Partway along a UPS rack rail, the lower edge of a sliding member needs a short guide that carries it and keeps it from moving outward. The guide joins a 2 mm S355 steel ledge at a 40 mm long opening; from the middle of that opening's edge, with y outward and z up from the ledge's underside, the ledge has a notch 24.2 mm long reaching 4.2 mm inward, and a UPS sits on its top face, which must stay flat. The slider runs along the opening between y = 4.6 and 12.6 mm with its rounded underside at z = 2.25 mm and its full width from z = 6.25 mm up, needs 0.5 mm of sideways play, and presses down with up to 200 N at y = 8.6 mm; a tab on it passes overhead, so beyond y = 13 mm nothing may rise above z = 8 mm. Indoor use, 6,000 pieces a year.

A small angle does this: a flat foot under the slider and one upturned edge beside it. It is laser cut from the ledge's own 2 mm S355, so that it lies flush on both faces and welds to like metal, then folded once and tumbled. It is zinc plated with the rail after welding.

A 24 × 4 mm tenon drops into the notch with 0.2 mm of play and places the lip without a jig. The weld is made from below and fuses the full 2 mm, which the sum below counts on; a flat copper backing held against the top face meanwhile keeps the UPS's seat flat.

The foot is 36 mm long, 2 mm short of the opening at each end. At the ledge's edge it sees 200 × 8.6 / (36 × 2² / 6) = 72 MPa. The upturned edge has its inner face at y = 13.1 mm, which gives the 0.5 mm of play. It rises to z = 6.8 mm, just past the height where the slider reaches full width, and stays below the tab.

The part in OpenSCAD (millimetres):

```openscad
// Middle lip.

$fn = 96;

T = 2;
BEND_R = 0.8 * T;
HEM_R = T;
KNEE = BEND_R + T;  // outside radii
HEM_KNEE = HEM_R + T;
RELIEF_W = T;
PLAY = 0.5;  // of the slider's rounded lower edge, its hem, sideways
CHANNEL = 2 * HEM_KNEE + PLAY;  // from the slider's inner side to the upturned edge
LIP_H = 6.8;
WINDOW_L = 40;
WINDOW_IN = BEND_R + T / 2;  // from the opening's edge out to the inner face of the rail's upright web, which is T thick
MID_LIP_L = WINDOW_L - 2 * RELIEF_W;
MID_LIP_FOOT = WINDOW_IN + T + CHANNEL - BEND_R;
TENON_L = 24;
TENON_W = 4;

eps = 0.01;

function arc(centre, r, from, to, steps = $fn / 4) = [
    for (i = [0 : steps])
        let (a = from + (to - from) * i / steps)
            centre + r * [cos(a), sin(a)]
];

module lip() {
    bend = [MID_LIP_FOOT, KNEE];

    rotate([90, 0, 90])
        linear_extrude(MID_LIP_L, center = true)
            polygon(concat(
                [[0, 0]],
                arc(bend, KNEE, -90, 0),
                [
                    [MID_LIP_FOOT + KNEE, LIP_H],
                    [MID_LIP_FOOT + BEND_R, LIP_H]
                ],
                arc(bend, BEND_R, 0, -90),
                [[0, T]]
            ));
}

module tenon() {
    translate([-TENON_L / 2, -TENON_W, 0])
        cube([TENON_L, TENON_W + eps, T]);
}

union() {
    lip();
    tenon();
}
```
